Six leaning blades, 20 mm thick, form the rotating crown of an underwater soil cutter. Their front ends are joined to a hub; this part ties their rear ends together. Measured forward from the end face of the tool's fixed nose cone, the blades' feet touch a plane at 35 mm, between radii of about 157 and 197 mm. A fixed plate of radius 172 mm stands on the cone and reaches forward to 20 mm. The crown turns at 60 rpm in sand and stones, and a jammed stone can load it with 10 kN between two blades. One cutter is built for each of four machines a year.

The blades' feet need a common base that turns close round a fixed plate. A flat ring does it: 420 mm outside, 356 mm inside and 25 mm thick, laser-cut from S355, which welds readily to the blades.

The inner radius of 178 mm leaves 6 mm round the fixed plate. The ring overlaps that plate by 10 mm along the axis and stays 10 mm ahead of the cone, so larger stones cannot get in behind it by that gap. The outer radius of 210 mm stands about 13 mm beyond the line where the feet touch, which gives room for the weld.

Between two blades the ring spans about 203 mm. With 10 kN in the middle and both ends held, the moment is 10 × 203 / 8 = 254 Nm. On a section 32 mm wide and 25 mm thick that is 76 MPa in the weaker direction, along the axis.

The part in CadQuery (millimetres):

```python
"""Cutter ring. z runs forward from its rear face, which lies 10 mm ahead of the nose cone's end face."""

import cadquery as cq

HEAVY = 25
NOSE_CONE_FOOT = 168
CUTTER_R = 210


def annulus(outer, inner, t):
    """A flat ring by its radii."""
    return cq.Workplane("XY").circle(outer).circle(inner).extrude(t)


result = annulus(CUTTER_R, NOSE_CONE_FOOT + 10, HEAVY)
```
